An inductive switch must tell when a clamp's piston rod has reached its open position, and this part is what the switch sees. The rod is chromed and just under 16 mm in diameter. The switch's face lies 16.5 mm from the rod's axis, behind a slot 13.6 mm wide in the housing, and should have a gap of 1 mm. The fitter sets the open position anywhere within 38 mm of rod length, so the target must be set to match, working through that slot. Elsewhere round the rod, 11.5 mm of radius is free. It travels 80 mm with the rod and may twist a little about it. Grease, no load beyond its own inertia, and 1,500 a year.

Setting it anywhere along 38 mm asks for a collar that slides and clamps, not a shoulder on the rod. The ring has a 10.5 mm radius, inside the 11.5 mm that is free, and one flag 10 mm wide reaches out to 15.5 mm, which leaves the 1 mm gap. The flag's tip is an arc about the rod's axis, so the gap stays the same if the collar twists.

An M4 set screw goes in through the flag. There it faces the slot, where a key can reach it, and it finds 7.5 mm of thread; the ring alone is only 2.5 mm thick. The 8 mm thickness leaves 2 mm beside the screw.

The switch needs steel, and S235 is enough without load. The outline is laser-cut from plate, the bore is drilled to 16 mm to slide on the rod, and zinc keeps rust off.

The part in build123d (millimetres):

```python
"""Sensor target."""

from build123d import *

TARGET_H = 15.5
COLLAR_R = 10.5
COLLAR_T = 8
COLLAR_FLAG_W = 10
M4 = (4, 0.7)
ROD_BORE = 16
DOWN = (Align.CENTER, Align.CENTER, Align.MAX)
CUT = Mode.SUBTRACT


def bore(d, depth, lead=0):
    """A hole down from each current location, with a lead-in."""
    Cylinder(d / 2, depth, align=DOWN, mode=CUT)
    if lead:
        Cone(d / 2, d / 2 + lead, lead, align=DOWN, mode=CUT)


def facing(origin, out):
    """A place on a face whose outward normal is out."""
    return Plane(origin, z_dir=out).location


def span(x0, x1, y0, y1, mode=Mode.ADD):
    """A rectangle between its limits."""
    with Locations((x0, y0)):
        Rectangle(x1 - x0, y1 - y0, align=Align.MIN, mode=mode)


def collar_outline():
    """A ring with a flag, whose round tip keeps its gap to the sensor if it leans."""
    with BuildSketch() as sketch:
        span(-COLLAR_FLAG_W / 2, COLLAR_FLAG_W / 2, 0, 2 * TARGET_H)
        Circle(TARGET_H, mode=Mode.INTERSECT)
        Circle(COLLAR_R)
    return sketch.sketch


with BuildPart() as collar:
    extrude(collar_outline(), COLLAR_T)
    with Locations((0, 0, COLLAR_T)):
        bore(ROD_BORE, COLLAR_T)
    with Locations(facing((0, TARGET_H, COLLAR_T / 2), (0, 1, 0))):
        bore(M4[0], TARGET_H)

result = collar.part
```
